- Anchors the latitude screw of a telescope mount, and lets it tilt as the head swings.
- Two fixed cheeks, 30 mm apart, each have a blind hole 8 mm across and 5 mm deep for the pin's ends.
- The screw's 7.95 mm shank passes through the pin's middle and turns in it.
- A collar 11 mm across bears on one side of the pin, and the nose of a knob, 12 mm across, on the other. They are 11.15 mm apart.
- Thrust: up to 830 N, either way, while the screw is turned by hand.
- Swing: about 42° in all, slow and seldom.
- Greased at assembly and used outdoors. We need 400 a year.

Collar and knob need flat faces to turn on, while the ends need to be round. So the pin is turned from brass C360 and then gets two flats 11 mm apart, which leaves 0.15 mm of end play. The flats are 14 mm long and clear the 12 mm nose by 1 mm at each end.

The ends are 7.95 mm across and enter the cheeks by 4.5 mm. The middle is 29.4 mm long, 0.3 mm short of each cheek, so the pin is captive but free.

The 8 mm cross bore is the weak place, and sets the 14 mm diameter. Half the thrust, 415 N, acts about 12.5 mm from the flats' contact. On a section of roughly 60 mm³ that gives about 85 N/mm², which drawn brass bar stands. Brass also suits the steel screw that turns against it.

CAD program (CadQuery, mm):

```python
"""Swivel pin."""

import cadquery as cq

PLAY, EDGE = 0.05, 0.5
CHEEK_Y = 15
SWIVEL_L = 2 * CHEEK_Y - 0.6
SCREW_M = 8
SWIVEL_D = 14
SWIVEL_AF = 11
SWIVEL_FLAT = 14
TRUNNION_D = 8
TRUNNION_L = 4.5

end, d = CHEEK_Y + TRUNNION_L, TRUNNION_D - PLAY

pin = (
    cq.Workplane("XY")
    .cylinder(2 * end, d / 2)
    .faces("|Z")
    .edges()
    .chamfer(EDGE)
    .union(cq.Workplane("XY").cylinder(SWIVEL_L, SWIVEL_D / 2))
)

# thrust faces
pin = pin.cut(
    cq.Workplane("XY")
    .pushPoints([(side * (SWIVEL_AF + SWIVEL_D) / 2, 0) for side in (-1, 1)])
    .box(SWIVEL_D, SWIVEL_D, SWIVEL_FLAT)
)

pin = pin.cut(cq.Workplane("YZ").circle(SCREW_M / 2).extrude(SWIVEL_D, both=True))

result = pin
```
